Fingers and spray must be kept out of three windows in the web of a robot's side rail, while the depot can still see the chains that run behind it. Measured on the 3 mm web from the middle window's centre, the windows are two ovals 138 x 76 mm centred at x = ±155 and an opening 43 x 94 mm at x = 0; M4 studs stand 9 mm out of the inner face at x = ±32, ±100 and ±210, y = ±44, four 18 mm posts stand at (±46, ±57), welded plates begin at x = ±238, the web is flat to y = ±66, and the chains pass 12 mm behind it. It is hosed down, works from -15 to 45 °C, and 1,000 are needed a year.

Seeing the chains calls for a clear sheet, and prying fingers for a tough one: 2 mm polycarbonate, cut in one stroke on a steel-rule die.

One pane of 464 x 108 mm covers all three windows. It overlaps the ovals' ends by 8 mm and the middle opening by 7, and stays 6 mm short of the welded plates.

The posts stand at its edges, so it has four round notches of 20 mm diameter there.

Polycarbonate grows about 0.053 mm per metre and kelvin more than steel. Over 210 mm and 35 K that is 0.4 mm. The twelve stud holes are therefore 5.5 mm, which leaves 0.75 mm all round an M4 stud. The corners have a 6 mm radius.

CAD program (CadQuery, mm):

```python
"""Chain guard. Lies on the inside of the rail's web, and keeps fingers from the chains and spray from the bay. Its holes leave it room to expand."""

import cadquery as cq

PANE_L, PANE_H, PANE_T, PANE_STUD = 464, 108, 2, (4, 12)  # a clear guard behind the rail's three windows
PANE_STUDS = [(s * x, y) for s in (-1, 1) for x in (32, 100, 210) for y in (-44, 44)]
POST_X = 46
POST_Z = 57
POST_D = 18

POSTS = [(x, y) for x in (-POST_X, POST_X) for y in (-POST_Z, POST_Z)]

pane = (
    cq.Workplane("XY")
    .box(PANE_L, PANE_H, PANE_T, centered=(True, True, False))
    .edges("|Z")
    .fillet(6)
    .pushPoints(POSTS)
    .circle((POST_D + 2) / 2)
    .cutBlind(PANE_T)
    .pushPoints(PANE_STUDS)
    .circle((PANE_STUD[0] + 1.5) / 2)
    .cutBlind(PANE_T)
)

result = pane
```
